Your part carries the bearings of two upright shafts on a robot's outer arm. Datum: the quill axis and the arm's deck.

- On the axis: a hollow sleeve in two 20 × 32 × 7 bearings. One lies from 1 mm below the deck to 6 mm above it, the other from 12.8 to 19.8 mm.
- 36 mm behind: a ball screw in a matched pair of 8 × 22 × 7 angular-contact bearings, with a Ø16 × 5.3 locknut beneath. It pushes 450 N up or down at peak.
- Deck: a Ø41.5 bore on the axis, a 4 mm dowel 53.1 mm behind, and M4 threads 19.1 and 53.1 mm behind, 16.5 mm either side.
- On top: a clamp for the pair's outer rings, with M3 screws 14.5 mm before and behind the screw's axis; three M4 posts at 25 mm radius, front and both sides; an M3 lead clip.

Brackets leave 45 mm of width from 43 to 55 mm behind the axis. Both shafts must stay parallel. 1,200 a year.

Parallel shafts call for bores in one solid piece, so I mill the block from 6061. The screw's bore and the upper sleeve seat are cut from above. The lower sleeve seat and the spigot follow from below, with the finished bore clocked in.

The block is 21 mm high, enough for both sleeve bearings with a Ø29 land between them. The screw's pair shares one bore, so its two bearings can't be out of line. It rests on a shoulder left by a Ø19 hole, which also passes the locknut. The shoulder carries the 450 N and about 1.3 kN of clamping on 97 mm², under 20 MPa. The pair stands 0.3 mm proud, so the clamp presses on the rings and not on the block.

A 3 mm spigot centres the block in the deck. The dowel enters a slot that points at the spigot, so it sets only the angle.

In plan the front is round, 30 mm in radius, to carry the posts. The rear narrows to 44 mm to pass between the brackets. A 9 mm web remains between the two bearing bores.

CAD program (build123d, mm):

```python
"""Drive block."""

import math
from types import SimpleNamespace as Sizes
from build123d import *

OUTER_LINK = 175
BLADE_Y = 55  # quill, ball screw and their motors stand on this line, left of the elbow
QUILL = (math.sqrt(OUTER_LINK**2 - BLADE_Y**2), BLADE_Y)
FIT = 0.02
LEAD_IN = 0.5
SNUG = 0.01
PITCH = {3: 0.5, 4: 0.7, 5: 0.8, 6: 1, 8: 1.25, 10: 1.5}
CLEAR = {3: 3.4, 4: 4.5, 5: 5.5, 6: 6.6, 8: 9, 10: 11}
DOWEL = 4
DOWEL_DEPTH = 7
DOWEL_SLOT = Sizes(wide=DOWEL + FIT, travel=2)  # the spigot locates; the dowel clocks in a slot that points at it


def ring_of(d, count, start=0.0, centre=(0, 0)):
    turns = [math.radians(start + 360 * k / count) for k in range(count)]
    return [(centre[0] + d / 2 * math.cos(t), centre[1] + d / 2 * math.sin(t)) for t in turns]


def polar(r, angle, centre=(0, 0)):
    return ring_of(2 * r, 1, angle, centre)[0]


def astride(xs, half):
    return [(x, BLADE_Y + side * half) for x in xs for side in (1, -1)]


GEAR_2 = Sizes(d=80, long=32.5, spline=60, spline_high=6.5, skirt=7, wave=40.8, race=32, brim=2.5, inner=ring_of(54, 16, 11.25), outer=ring_of(74, 12), tap=10, hub=18, seal=46, brim_seal=64, way=41.5, way_seal=39, ratio=50)
GEAR_4 = Sizes(d=70, long=21.5, spline=56, spline_high=6.5, skirt=2.5, wave=GEAR_2.wave, race=28, brim=2, inner=ring_of(50, 8, 22.5), outer=ring_of(65, 8, 22.5), tap=8, hub=0, seal=43.5, brim_seal=52, way=GEAR_2.way, ratio=30)
SCREW_GAP = 36
SCREW = (QUILL[0] - SCREW_GAP, BLADE_Y)
SCREW_BEARING = (8, 22, 7)
SLEEVE_BEARING = (20, 32, 7)
SCREW_SEAT, SLEEVE_SEAT = SCREW_BEARING[1] - SNUG, SLEEVE_BEARING[1] + FIT  # one ring of each bearing is tight, the other slides on
BLOCK = Sizes(rear=108, half=22, r=30, waist=9, corner=4, high=21, spigot=3, head=7.5, head_deep=2, screws=astride((113, 147), 16.5), dowel=(113, BLADE_Y), sleeve_seats=(-1, 12.8), screw_land=19, sleeve_land=29, nut_room=(23, 5))
RETAINER = Sizes(t=3.04, d=26, ear=4.5, screws=ring_of(29, 2), tap=9.5, gap=0.3, recess=22, recess_deep=1.2)
BLOCK.screw_seats = [BLOCK.high + RETAINER.gap - count * SCREW_BEARING[2] for count in (2, 1)]
CLIP = Sizes(at=(122, 70.5), reach=4.5, wide=6, t=0.8, tap=6.5)  # keeps the roll sensor's lead out of the way of the cover's brackets
LIFT_STOP = Sizes(t=4.76, rear=-19, bore=18, posts=[polar(25, turn) for turn in (-90, 0, 90)], post_high=20, tap=9.5)  # a bridge over the sleeve's pulley
STAND, HANG = (Align.CENTER, Align.CENTER, Align.MIN), (Align.CENTER, Align.CENTER, Align.MAX)
ORIGIN, CUT, FLIP = [(0, 0)], Mode.SUBTRACT, Rot(180, 0, 0)


def over(points, z):
    """Places on a face that looks up."""
    return Locations(*[(x, y, z) for x, y in points])


def under(points, z):
    """Places on a face that looks down."""
    return Locations(*[Pos(x, y, z) * FLIP for x, y in points])


def hole(d, depth):
    Cylinder(d / 2, depth, align=HANG, mode=CUT)


def seat(d, depth):
    """A bore with its lead-in."""
    hole(d, depth)
    Cone(d / 2, d / 2 + LEAD_IN, LEAD_IN, align=HANG, mode=CUT)


def slot_outline():
    with BuildSketch() as sketch:
        SlotCenterToCenter(DOWEL_SLOT.travel, DOWEL_SLOT.wide)
    return sketch.sketch


def dowel_slot(place):
    """Along the x of a place on a face, with its lead-in."""
    extrude(place * slot_outline(), -DOWEL_DEPTH, mode=CUT)
    extrude(place * Pos(0, 0, -LEAD_IN) * slot_outline(), LEAD_IN, taper=-45, mode=CUT)


def tapped(d, depth):
    """A blind thread, its core drilled two pitches deeper."""
    hole(d, depth)
    hole(d - PITCH[d], depth + 2 * PITCH[d])


def spigot(d, high):
    Cylinder((d - FIT) / 2, high - LEAD_IN, align=STAND)
    with Locations((0, 0, high - LEAD_IN)):
        Cone((d - FIT) / 2, (d - FIT) / 2 - LEAD_IN, LEAD_IN, align=STAND)


def from_quill(points):
    return [(x - QUILL[0], y - QUILL[1]) for x, y in points]


def block_outline():
    """Narrow between the cover's brackets, and round under the lift stop's posts."""
    b = BLOCK
    with BuildSketch() as sketch:
        Circle(b.r)
        Rectangle(QUILL[0] - b.rear, 2 * b.half, align=(Align.MAX, Align.CENTER))
        rear, waist = sketch.vertices().group_by(Axis.X)[:2]
        fillet(waist, b.waist)
        fillet(rear, b.corner)
    return sketch.sketch


RETAINER_SCREWS = [(x - SCREW_GAP, y) for x, y in RETAINER.screws]

b, screw = BLOCK, from_quill([SCREW])
with BuildPart() as part:
    extrude(block_outline(), b.high)
    with under(ORIGIN, 0):
        spigot(GEAR_4.way, b.spigot)
    with under(ORIGIN, -b.spigot):
        seat(SLEEVE_SEAT, b.spigot + b.sleeve_seats[0] + SLEEVE_BEARING[2])
    with over(ORIGIN, b.high):
        seat(SLEEVE_SEAT, b.high - b.sleeve_seats[1])
        hole(b.sleeve_land, b.high)
    with over(screw, b.high):
        seat(SCREW_SEAT, b.high - b.screw_seats[0])
        hole(b.screw_land, b.high)
    with under(screw, 0):
        hole(*b.nut_room)
    with over(RETAINER_SCREWS, b.high):
        tapped(3, RETAINER.tap)
    with over(from_quill(b.screws), b.high):
        hole(CLEAR[4], b.high)
        hole(b.head, b.head_deep)
    with over(LIFT_STOP.posts, b.high):
        tapped(4, LIFT_STOP.tap)
    with over(from_quill([CLIP.at]), b.high):
        tapped(3, CLIP.tap)
    dowel_slot(Pos(*from_quill([b.dowel])[0]) * FLIP)

result = part.part
```
